Job: keep motor leads from chafing where they leave a drone's carbon arm tube.

The tube is 50 mm outside and 46 mm inside. A slot with round ends, 58 mm along the tube and 20 mm wide, is cut through its crown. Datum is the crown at the slot's middle. A flat metal shelf lies 5 mm above it, with an opening of 58 x 24 mm, its corners rounded to 8 mm, over the slot; beside the slot there is 42 mm of width under the shelf. Two 6.5 mm power leads and one 3 mm signal lead come along the tube, turn up on a 21 mm radius and pass through both openings. At half of the slots, two 2 mm lamp leads join them. The rotors shake everything at up to 49 Hz, and the leads must not touch a cut carbon edge. The part must not work its way out. We use 1,200 a year.

Edge trim would have to follow a curved rim and could peel off, so I make one rubber piece that fills the slot. At 1,200 a year a small two-plate mould is worth having. EPDM stands weather and ozone.

A collar of 64 x 26 mm lies on the crown. It is 5 mm high and fills the gap from there up to the shelf. Its underside is flat and the tube is round, so only its ends rest on the tube; its sides stand 2.1 to 3.6 mm clear of it. It is larger than the shelf's opening by 3 mm at each end, 1 mm at each side and 0.5 mm at the corners, so the shelf shuts it in.

Below the collar, a body of 57.9 x 19.9 mm goes 6.5 mm down. At the slot's sides the tube's inner edge lies 4.3 mm under the crown, so the rubber stands 2.2 mm past it. The walls are about 2 mm thick and leave 54 x 16 mm for the leads. Both inner rims are rounded to 1.5 mm.

The model, in build123d:

```python
"""Slot bush. Lines the tube's slot, and flares toward the loom. z = 0 is the underside of its collar, on the tube's crown."""

from build123d import *

TUBE_D = 50
BOND = 0.1  # the body is so much shorter and narrower than the slot
EDGE_BUSH_WALL = 2
CLAMP_H = 60
CABLE_SLOT = (-174, -116)
TUBE_SLOT_W = 20
SLOT_BUSH_FROM, SLOT_COLLAR = 18.5, 3  # a rubber bush lines the tube's slot, and the shelf shuts its collar in

length, skirt = CABLE_SLOT[1] - CABLE_SLOT[0], SLOT_BUSH_FROM - TUBE_D / 2
with BuildPart() as bush:
    with BuildSketch():
        SlotOverall(length + 2 * SLOT_COLLAR, TUBE_SLOT_W + 2 * SLOT_COLLAR)
    extrude(amount=(CLAMP_H - TUBE_D) / 2)
    with BuildSketch():
        SlotOverall(length - BOND, TUBE_SLOT_W - BOND)
    extrude(amount=skirt)
    with BuildSketch():
        SlotOverall(length - 2 * EDGE_BUSH_WALL, TUBE_SLOT_W - 2 * EDGE_BUSH_WALL)
    extrude(amount=TUBE_D, both=True, mode=Mode.SUBTRACT)
    fillet([edge for k in (0, -1) for edge in bush.faces().sort_by(Axis.Z)[k].inner_wires()[0].edges()], 1.5)

result = bush.part
```
